Between the first and third gears of a small servo we need a compound gear that turns on a fixed, hardened dowel, 1.0 m6. It rests on a boss 2 mm across; call that face zero. The floor round the boss lies at -0.6 and the ceiling at 2.45, and it should have about 0.15 of end float.

Both neighbours share one axis, 5.6 mm away, and both have module 0.2 and 20°. The driving pinion has 12 teeth, shifted out 0.4 module, and reaches from below up to 0.65. The driven wheel has 44 teeth, from 0.75 to 2.05. The reductions are about 3.6:1 in and 4:1 out. There is a radius of 4.9 mm round the dowel.

At the servo's rated stall the teeth carry 9 N on the way in and 32 N on the way out. 10,000 yearly; no hobs under module 0.3, no ground bores under 3 mm.

The ratios and centres give a 43-tooth wheel, 9.0 mm over the tips, and an 11-tooth pinion of 2.7. The pinion's 32 N and the small bore ask for hardened steel. A hob could not run out against the wheel, even if it were fine enough, so wheel and pinion are metal injection moulded in one piece from 16MnCr5.

The driving pinion ends at 0.65 and the driven wheel begins at 0.75, so the wheel must sit low. It spans -0.45 to 0.45, hanging round the boss in a recess 2.4 across, 0.15 above the floor. That leaves 0.3 to the wheel above.

The pinion runs on up to 2.3, which leaves the float of 0.15 and lets the bore use the full height. The bore is 1.03, reamed before hardening because it can't be ground after. The wheel's teeth are thinned by 0.03 for the moulding's scatter.

The model, in build123d:

```python
"""Second gear."""

import math
from collections import namedtuple
from build123d import *

LEAD_IN = 0.2
Mesh = namedtuple("Mesh", "module pinion wheel centres backlash")
END_CENTRES, MOULDED_BACKLASH = 5.6, 0.03
MESH_2 = Mesh(0.2, 12, 43, END_CENTRES, MOULDED_BACKLASH)
MESH_3 = Mesh(0.2, 11, 44, END_CENTRES, MOULDED_BACKLASH)
MESH_4 = Mesh(0.3, 10, 30, 6, 0.02)  # its wheel is hobbed
PRESSURE_ANGLE = 20
PINION_SHIFT, ADDENDUM, DEDENDUM, ROOT_ROUND = 0.4, 0.9, 1.25, 0.3  # in modules
OUTPUT_X = -6
MIDDLE_X = OUTPUT_X + MESH_4.centres
END_X = MIDDLE_X + END_CENTRES
BRIDGE = 19.1
WHEEL_GAP = 0.15
END_FLOAT = 0.15
SECOND_GEAR_Z, SECOND_WHEEL_FACE, SECOND_GEAR_HEIGHT = 19.7, 0.9, 2.3
SECOND_DISH, DISH_ROOM = SECOND_GEAR_Z - BRIDGE - WHEEL_GAP, 0.4
LOW_CEILING = SECOND_GEAR_Z + SECOND_GEAR_HEIGHT + END_FLOAT
Pin = namedtuple("Pin", "x d length foot boss_d boss_top ceiling")
PIN_PRESS = 0.01
RUNNING_PLAY = 0.02
END_PIN = Pin(END_X, 1 + PIN_PRESS, 5, 18.8, 2, SECOND_GEAR_Z, LOW_CEILING)
UP = (Align.CENTER, Align.CENTER, Align.MIN)


def level(z):
    return Plane.XY.offset(z)


def polar(radius, angle):
    return radius * math.cos(angle), radius * math.sin(angle)


def involute(angle):
    return math.tan(angle) - angle


def tip_radius(module, teeth, shift):
    return module * (teeth / 2 + ADDENDUM + shift)


def involute_teeth(module, teeth, shift, backlash, phase):
    """A spur gear's outline: involute flanks, radial under the base circle, and fully rounded roots."""
    pressure = math.radians(PRESSURE_ANGLE)
    base, root, tip = module * teeth / 2 * math.cos(pressure), module * (teeth / 2 - DEDENDUM + shift), tip_radius(module, teeth, shift)
    foot = root + ROOT_ROUND * module
    at_base = (math.pi / 2 + 2 * shift * math.tan(pressure) - backlash / module) / teeth + involute(pressure)
    flank = [(r, at_base - involute(math.acos(min(base / r, 1)))) for r in (foot + (tip - foot) * k / 5 for k in range(6))]
    pitch, edges = 2 * math.pi / teeth, []
    for middle in (pitch * (k + phase) for k in range(teeth)):
        rising, falling = ([Vector(polar(r, middle + side * half)) for r, half in flank] for side in (-1, 1))
        edges += [Edge.make_spline(rising), Edge.make_three_point_arc(rising[-1], polar(tip, middle), falling[-1]), Edge.make_spline(falling),
                  Edge.make_three_point_arc(falling[0], polar(root, middle + pitch / 2), polar(foot, middle + pitch - flank[0][1]))]
    with BuildSketch() as outline:
        make_face(edges)
    return outline.sketch


def wheel_shift(mesh):
    """The shift at which the wheel meets its pinion at the mesh's centres."""
    pressure, teeth = math.radians(PRESSURE_ANGLE), mesh.pinion + mesh.wheel
    working = math.acos(mesh.module * teeth / 2 * math.cos(pressure) / mesh.centres)
    return (involute(working) - involute(pressure)) * teeth / (2 * math.tan(pressure)) - PINION_SHIFT


def pinion_teeth(mesh):
    return involute_teeth(mesh.module, mesh.pinion, PINION_SHIFT, 0, 0.5)


def wheel_teeth(mesh):
    return involute_teeth(mesh.module, mesh.wheel, wheel_shift(mesh), mesh.backlash, 0)


def running_bore(pin, length, stock):
    """The bore by which a gear runs on its pin, with a lead-in at z = 0; stock is left for the reamer."""
    radius = (pin.d + RUNNING_PLAY) / 2 - stock
    with BuildPart() as bore:
        Cylinder(radius, length, align=UP)
        Cone(radius + LEAD_IN + stock, radius, LEAD_IN + stock, align=UP)
    return bore.part


stock = 0
wheel_mesh = MESH_2
wheel_face = SECOND_WHEEL_FACE
pinion_mesh = MESH_3
height = SECOND_GEAR_HEIGHT
pin = END_PIN
stock = stock
dish = SECOND_DISH

with BuildPart() as gear:
    extrude(level(-dish) * wheel_teeth(wheel_mesh), wheel_face)
    extrude(level(wheel_face - dish) * pinion_teeth(pinion_mesh), height - wheel_face + dish)
    if dish:
        with Locations((0, 0, -dish)):
            Cylinder((pin.boss_d + DISH_ROOM) / 2, dish, align=UP, mode=Mode.SUBTRACT)
    add(running_bore(pin, height, stock), mode=Mode.SUBTRACT)

result = gear.part
```
